Two sealed batteries stand side by side on our wrapper's front deck, and this part keeps them from sliding forward or back. Each is 197 mm long across the machine, 165 mm wide, 170 mm high and weighs 14.5 kg. Together, with a small gap, they take up 397 mm.

Take the midpoint between two M6 threads in the deck, 424 mm apart across the machine, as your datum. Threaded rods stand in them, and a strap across the top of the batteries is pulled down on these. Screw heads stand on the deck from 91 mm ahead of the datum. Behind it the deck ends after 66 mm, so the batteries overhang. Reckon with a hard stop of 1 g. 150 a year, under a hood, dry.

Rods and strap already hold the batteries down, so the tray only has to stop them fore and aft. A channel is enough: 2 mm S235, laser cut, folded twice and zinc plated, with open ends.

It is 167 mm wide inside, which gives each battery 1 mm front and rear. Outside it is 171 mm, so its front stays 5.5 mm from the screw heads. The lips are 25 mm high. In a 1 g stop 29 kg push with 284 N; even at the very top of the lip, over 394 mm of battery, that bends it with only 25 MPa.

The floor is 448 mm long, so it reaches 12 mm past both rods. They pass through 6.6 mm holes, and a nut on each clamps the tray to the deck before the batteries go in. It also carries their rear edge where the deck has ended.

The model, in build123d:

```python
"""Battery tray."""

from build123d import *

CLEAR = {3: 3.4, 4: 4.5, 5: 5.5, 6: 6.6, 8: 9, 10: 11}
BATTERY = (197, 165, 170)
ROD_X = 212
TRAY_T, TRAY_LIP = 2, 25
UP = (0, 0, 1)
CUT = Mode.SUBTRACT


def outline(*corners):
    """A face through corners (u, v) or (u, v, radius)."""
    face = Face(Wire.make_polygon([c[:2] for c in corners]))
    for u, v, radius in (c for c in corners if len(c) > 2):
        face = face.fillet_2d(radius, [face.vertices().sort_by_distance((u, v, 0))[0]])
    return face if face.normal_at().Z > 0 else -face


def mirrored(*places):
    return [(side * u, v) for u, v in places for side in (1, -1)]


def rod(d, start, way, length, mode=Mode.ADD):
    add(Solid.make_cylinder(d / 2, length, Plane(start, z_dir=way)), mode=mode)


half = BATTERY[1] / 2 + 1
with BuildPart() as part:
    extrude(Plane.YZ * outline(*[(side * c[0], *c[1:]) for side in (1, -1) for c in ((half + TRAY_T, 0, 2 * TRAY_T), (half + TRAY_T, TRAY_LIP), (half, TRAY_LIP), (half, TRAY_T, TRAY_T))[::side]]), ROD_X + 12, both=True)
    for x, y in mirrored((ROD_X, 0)):
        rod(CLEAR[6], (x, y, 0), UP, TRAY_T, CUT)

result = part.part
```
